- Hangs under a mini dumper's hopper. A pair, 62.5 mm apart, holds one loading cylinder and the pivot of the link that it moves.
- Datum: the link's pivot; x forward, z up.
- The hopper's floor is 48 mm above it.
- The link turns in a boss of 28 mm outside diameter, one in each bracket.
- The cylinder's foot has a 16 mm pin at (-354, 5). Its barrel is 50 mm in diameter, with hose elbows underneath.
- The rod's end has a 16 mm pin that crosses the planes of both brackets. It swings round the link's pivot from (58, -30) to (-31, -57).
- A running track passes 112 mm below the datum.
- The cylinder pushes with up to 17.6 kN, shared by the pair.
- Stones and mud from the track. Four per machine, 2,000 a year.

The cylinder pushes its foot and the link's pivot apart. If one plate holds both, that force closes inside the plate, and the hopper's thin floor only has to carry the weight. So each bracket is a single piece, 426 mm long, laser-cut from 4.76 mm S235 and welded to the floor along its top edge.

Each plate takes 8.8 kN. On the 16 mm foot pin this is 115 MPa of bearing pressure. The pin's hole is 16.3 mm; the one for the link's boss is 28.3 mm.

The plate reaches 80 mm below the datum, so a pair covers the barrel and most of the elbows against stones, and still clears the track by about 30 mm. At the front the lower edge slopes up to a 20 mm radius round the link's pivot. That lets the rod's pin swing past, with about 2 mm to spare at the end of its travel.

CAD program (CadQuery, mm):

```python
"""Cylinder bracket. The origin is the hopper's pivot; the datum, the link's pivot, lies at (-353, -6)."""

from math import acos, atan2, cos, degrees, dist, radians, sin
import cadquery as cq

PLATE = 4.76
PIN_HOLE = 16.3
FLOOR_Z = 42
LIFT_FOOT = (-707, -1)
LINK_PIVOT = (-353, -6)
LINK_BOSS_D = 28


def polar(length, angle, start=(0, 0)):
    return start[0] + length * cos(radians(angle)), start[1] + length * sin(radians(angle))


def heading(a, b):
    return degrees(atan2(b[1] - a[1], b[0] - a[0]))


def tangent(a, b):
    """The ends of the line that touches two circles (x, y, radius) on their right."""
    normal = heading(a, b) - degrees(acos((a[2] - b[2]) / dist(a[:2], b[:2])))
    return polar(a[2], normal, a), polar(b[2], normal, b)


def belt(*circles):
    """The taut loop round circles that are listed anticlockwise."""
    spans = [tangent(a, b) for a, b in zip(circles, circles[1:] + circles[:1])]
    loop = cq.Workplane("XZ").moveTo(*spans[0][0])
    for span, following in zip(spans, spans[1:] + spans[:1]):
        loop = loop.lineTo(*span[1])
        if dist(span[1], following[0]) > 0.01:
            loop = loop.tangentArcPoint(following[0], relative=False)
    return loop.close()


rear, front, low = LIFT_FOOT[0] - 52, LINK_PIVOT[0] + 20, -86
result = (
    belt(
        (rear, FLOOR_Z, 0),
        (rear + 5, low + 44, 5),
        (rear + 38, low + 5, 5),
        (front - 104, low + 5, 5),
        (*LINK_PIVOT, 20),
        (front, FLOOR_Z, 0),
    )
    .moveTo(*LIFT_FOOT)
    .circle(PIN_HOLE / 2)
    .moveTo(*LINK_PIVOT)
    .circle((LINK_BOSS_D + 0.3) / 2)
    .extrude(PLATE / 2, both=True)
)
```
